Design the closed rear end of a 20 mm bore air cylinder, which also carries its pivot. All lengths run from the rear end face. The end is 22 mm across with an M22x1.5 thread, up to a mounting face at 20 mm. It also swings in a 16 mm bracket on an 8 mm pin at 17 mm, square to the port; the pin runs in a bush 10 mm outside and 15 mm long, and the bracket needs 12 mm free round the pin. A G1/8 port lies at 28.2 mm. The barrel, 20 mm inside with a 0.65 mm wall, butts at 36 mm and gets a bead 0.6 mm deep rolled in 2.4 mm further on. A 17 x 1.5 O-ring seals it, and the piston stops against the end at 44 mm. Expect 10 bar and 314 N on the pin; 20,000 are needed yearly.

The pivot and the air passage compete for the same few millimetres. The air bore, 9.5 mm across, comes from the barrel side and stops 18 mm deep. The port's drill meets it, and about 2 mm of solid metal remains between that drill and the bush's hole, so the pivot can't leak.

Two flats make the lug 15.8 mm wide for the 16 mm bracket. They run on into the 27 mm body as far as 29 mm, which gives the bracket its 12 mm round the pin. Beside the hole the lug keeps about 120 mm², so 314 N means under 3 MPa.

I turn it from 6061-T6 bar, mill the lug, ream the pivot, tap the port and anodise. The 19.95 mm spigot has one groove for the rolled bead and, inboard of it, one of 17.6 mm for the O-ring.

The model, in CadQuery:

```python
"""Rear cap."""

from math import radians, tan
import cadquery as cq

BORE = 20
CAP_D, CAP_L = 27, 16
NOSE_D, NOSE_L, NOSE_PITCH, NOSE_CHAMFER = 22, 20, 1.5, 1.1  # M22 x 1.5 on nose and lug
THREAD_TURNS, THREAD_DEPTH, THREAD_ROOT, THREAD_ANGLE = 11, 0.92, 0.25, 60  # ISO 68 profile
LUG_W, COLLAR_L = 15.8, 7  # the lug is 16 d13
PIVOT_AT = 17
PIVOT_BUSH_D = 10
EDGE = 0.4
SPIGOT_D, SPIGOT_L, SPIGOT_LEAD = 19.95, 8, 0.7
BEAD_AT, BEAD_R, BEAD_DEPTH = 2.4, 1.5, 0.6  # rolled joint, from the cap's shoulder
CAP_GROOVE_D, CAP_GROOVE_AT, CAP_GROOVE_W = 17.6, 4.5, 2
AIRWAY_D, REAR_AIRWAY_L = 9.5, 18
PORT_D = 9.728
PORT_DRILL = 8.8
PORT_AT, PORT_FLAT = 8.2, 11.5  # from the mounting face; from the axis
PORT_MOUTH_D, PORT_TAPPED, PORT_DRILLED = 10.2, 7, 9.8
PORT_Z = NOSE_L + PORT_AT
CAP_SHOULDER = NOSE_L + CAP_L
CAP_END = CAP_SHOULDER + SPIGOT_L


def half_section(*corners, plane="XZ", origin=(0, 0, 0)):
    """The profile to revolve, from its corners as (diameter, length)."""
    return cq.Workplane(plane, origin=origin).polyline([(d / 2, z) for d, z in corners]).close()


def port():
    """G1/8 port in a cap's flat."""
    return half_section(
        (0, 0), (PORT_MOUTH_D, 0), (PORT_D, (PORT_MOUTH_D - PORT_D) / 2), (PORT_D, PORT_TAPPED), (PORT_DRILL, PORT_TAPPED),
        (PORT_DRILL, PORT_DRILLED), (0, PORT_DRILLED),
        plane="XY", origin=(0, -PORT_FLAT, PORT_Z)).revolve(360, (0, 0), (0, 1))


def thread_turn():
    """One turn of the groove of the right-hand M22 x 1.5 thread."""
    root, over = NOSE_D - 2 * THREAD_DEPTH, NOSE_D + 0.1
    mouth = THREAD_ROOT + (over - root) * tan(radians(THREAD_ANGLE / 2))
    path = cq.Workplane(obj=cq.Wire.makeHelix(NOSE_PITCH, NOSE_PITCH, NOSE_D / 2))
    return half_section(
        (root, -THREAD_ROOT / 2), (over, -mouth / 2), (over, mouth / 2), (root, THREAD_ROOT / 2)).sweep(path, isFrenet=True)


def cap_body():
    """Threaded end, body with its port, and the spigot for the barrel."""
    groove, turn = CAP_SHOULDER + CAP_GROOVE_AT, thread_turn()
    body = half_section(
        (0, 0), (NOSE_D - 2 * NOSE_CHAMFER, 0), (NOSE_D, NOSE_CHAMFER), (NOSE_D, NOSE_L),
        (CAP_D - 2 * EDGE, NOSE_L), (CAP_D, NOSE_L + EDGE), (CAP_D, CAP_SHOULDER - EDGE), (CAP_D - 2 * EDGE, CAP_SHOULDER),
        (SPIGOT_D, CAP_SHOULDER), (SPIGOT_D, groove), (CAP_GROOVE_D, groove), (CAP_GROOVE_D, groove + CAP_GROOVE_W),
        (SPIGOT_D, groove + CAP_GROOVE_W), (SPIGOT_D, CAP_END - SPIGOT_LEAD), (SPIGOT_D - 2 * EDGE, CAP_END),
        (0, CAP_END)).revolve(360, (0, 0), (0, 1))
    bead = (
        cq.Workplane("XZ")
        .moveTo(BORE / 2 - BEAD_DEPTH + BEAD_R, CAP_SHOULDER + BEAD_AT)
        .circle(BEAD_R)
        .revolve(360, (0, 0), (0, 1))
    )
    body = body.cut(bead)
    for k in range(-1, THREAD_TURNS):
        body = body.cut(turn.translate((0, 0, k * NOSE_PITCH)))
    flat = (
        cq.Workplane("XY")
        .box(2 * CAP_D, CAP_D, CAP_END, centered=(True, False, False))
        .translate((0, -PORT_FLAT - CAP_D, 0))
    )
    return body.cut(flat).cut(port())


floor = CAP_END - REAR_AIRWAY_L
airway = half_section(
    (0, floor - AIRWAY_D / 2 * tan(radians(20))), (AIRWAY_D, floor), (AIRWAY_D, CAP_END - EDGE),
    (AIRWAY_D + 2 * EDGE, CAP_END), (0, CAP_END)).revolve(360, (0, 0), (0, 1))
lug_sides = (
    cq.Workplane("XY")
    .rarray(LUG_W + CAP_D, 1, 2, 1)
    .rect(CAP_D, CAP_D)
    .extrude(CAP_SHOULDER - COLLAR_L)
)
cap = cap_body().cut(airway).cut(lug_sides)
for side in (1, -1):
    face = cq.Plane(origin=(side * LUG_W / 2, 0, PIVOT_AT), xDir=(0, 1, 0), normal=(side, 0, 0))
    cap = cap.copyWorkplane(cq.Workplane(face)).cskHole(PIVOT_BUSH_D, PIVOT_BUSH_D + 2 * EDGE, 90, LUG_W)

result = cap
```
